Please design the seat that keeps a robot's battery from sliding about. The pack measures 190 by 150 mm, stands 118 mm high and weighs 4.6 kg. It rests on a 4 mm rubber mat, which has 12 mm holes over any screw heads.

The seat sits on a flat steel plate, tapped M4 at ±70 mm across and ±50 mm fore and aft of the pack's centre. A webbing strap passes down each side, through a slot in the plate that runs from 100 to 106 mm off the centre, and holds the pack down, so only sideways forces are left: about 10 N when the robot brakes hard. The pack is lifted out by hand for service. Dry, indoors; 150 a year.

The strap takes the lift, so this part only has to fence the pack in and stay out of the strap's way. A shallow tray bent from 2 mm aluminium 5052-H32 does it, with one laser-cut blank and four bends.

Inside it is 196 by 156 mm, 3 mm more than the pack on every side, so the pack drops in without aiming. Outside it is 200 mm across, so its side walls stand level with the slots' inner edges and don't clear the strap. Drawn tight, the strap lies against those edges and leans in to the pack's top edge, 95 mm out and 124 mm above the plate. Its straight way would pass 1.1 mm inside the walls' outer face at their top, so it always bears on them, though it bends there by less than 5 degrees even with the pack 3 mm off centre. The side walls' top edges are drawn square and would chafe the webbing: they must be rounded to 0.5 mm before the pan is made. The walls rise to 28 mm. Above the floor and the mat, 22 mm of them stand against the pack, plenty for 10 N. The corners stay open, so nothing needs welding.

Four 4.5 mm holes match the plate's threads, and the heads sink into the mat's holes. A 110 mm square window takes about 65 g out of the floor, where the mat needs no support.

CAD program (build123d, mm):

```python
"""Battery pan."""

from build123d import *

CLEAR = {3: 3.4, 4: 4.5, 5: 5.5, 6: 6.6, 8: 9}  # ISO 273 medium
BATTERY = (190, 150, 118)
PAN_T = 2
PAN_H = 28
PAN_PLAY = 3
PAN_HOLES = (140, 100)
PAN_WINDOW = (110, 110)


def grid(dx, dy):
    return [(x * dx / 2, y * dy / 2) for x in (1, -1) for y in (1, -1)]


def folded(plane, thickness, *corners):
    """The section of bent sheet along its middle line, with inside radii of one thickness."""
    with BuildSketch(plane) as section:
        with BuildLine():
            FilletPolyline(*corners, radius=1.5 * thickness)
        trace(line_width=thickness)
    return section.sketch


t = PAN_T
w, d = (size + 2 * PAN_PLAY for size in BATTERY[:2])
with BuildPart() as pan:
    for plane, span, width in ((Plane.XZ, w, d), (Plane.YZ, d, w)):
        x = (span + t) / 2
        extrude(folded(plane, t, (-x, PAN_H), (-x, t / 2), (x, t / 2), (x, PAN_H)), width / 2 - 3 * t, both=True)
    with BuildSketch():
        RectangleRounded(*PAN_WINDOW, 10)
    extrude(amount=t, mode=Mode.SUBTRACT)
    with Locations(*grid(*PAN_HOLES)):
        Hole(CLEAR[4] / 2)

result = pan.part
```
